Where a switch's drive leaves the cabinet, something must steady it on the outside of the wall. That is this part.

Use the wall's outer face and the shaft axis as datums. The wall has a 30 mm hole and three M5 screws on a 72 mm circle. The drive hub has a greased round journal, 21.9 mm in diameter, running from 3.8 to 6.6 mm outside the wall. A 25 mm sleeve comes from inside and ends at 3.8 mm; a 1 mm thrust washer, 30 mm across, turns on the outside, under the hub's collar. Together they trap the part, and about 0.3 mm of end play should remain.

An operator's push on the handle reaches the journal as about 330 N sideways. The drive turns a quarter turn, by hand, a few times a year. It is seen from outside, indoors. We need 20,000 a year.

The journal runs just outside the wall, with the sleeve's end behind it, so the bearing has to stand off the wall's face. One stamping does it: a 1.5 mm DC01 disc with a boss raised 4 mm in its middle, zinc plated.

The sleeve's end sits inside the boss, 0.2 mm short of its top. The washer runs on the outside, 5.5 mm from the wall. Sheet and washer take 2.5 mm of the journal's 2.8 mm, which leaves the 0.3 mm of end play.

The bore is 22.1 mm, 0.1 mm clear all round. Pressure is 330 / (21.9 x 1.5) = 10 MPa, low enough for greased steel that turns slowly and seldom, so no bush is needed.

The boss is 29 mm across its top and slopes out to 37 mm, which clears the sleeve. The disc is 87 mm in diameter and leaves 4.75 mm of metal outside the 5.5 mm screw holes.

CAD program (OpenSCAD, mm):

```openscad
// Wall flange.

$fn = 180;

FLANGE_D = 87;
FLANGE_T = 1.5;
BOSS_D = 29;
BOSS_H = 4;
FLANGE_BORE = 22.1;
FLANGE_PCD = 72;
FLANGE_HOLE = 5.5;

eps = 0.01;

// flange with its embossed boss, as one revolved profile
module flange() {
    rotate_extrude()
        polygon([
            [FLANGE_BORE / 2, BOSS_H],
            [BOSS_D / 2, BOSS_H],
            [BOSS_D / 2 + BOSS_H, 0],
            [FLANGE_D / 2, 0],
            [FLANGE_D / 2, FLANGE_T],
            [BOSS_D / 2 + BOSS_H, FLANGE_T],
            [BOSS_D / 2, FLANGE_T + BOSS_H],
            [FLANGE_BORE / 2, FLANGE_T + BOSS_H]
        ]);
}

difference() {
    flange();
    for (a = [30, 150, 270])
        rotate([0, 0, a])
            translate([FLANGE_PCD / 2, 0, -eps])
                cylinder(d = FLANGE_HOLE, h = FLANGE_T + 2 * eps);
}
```
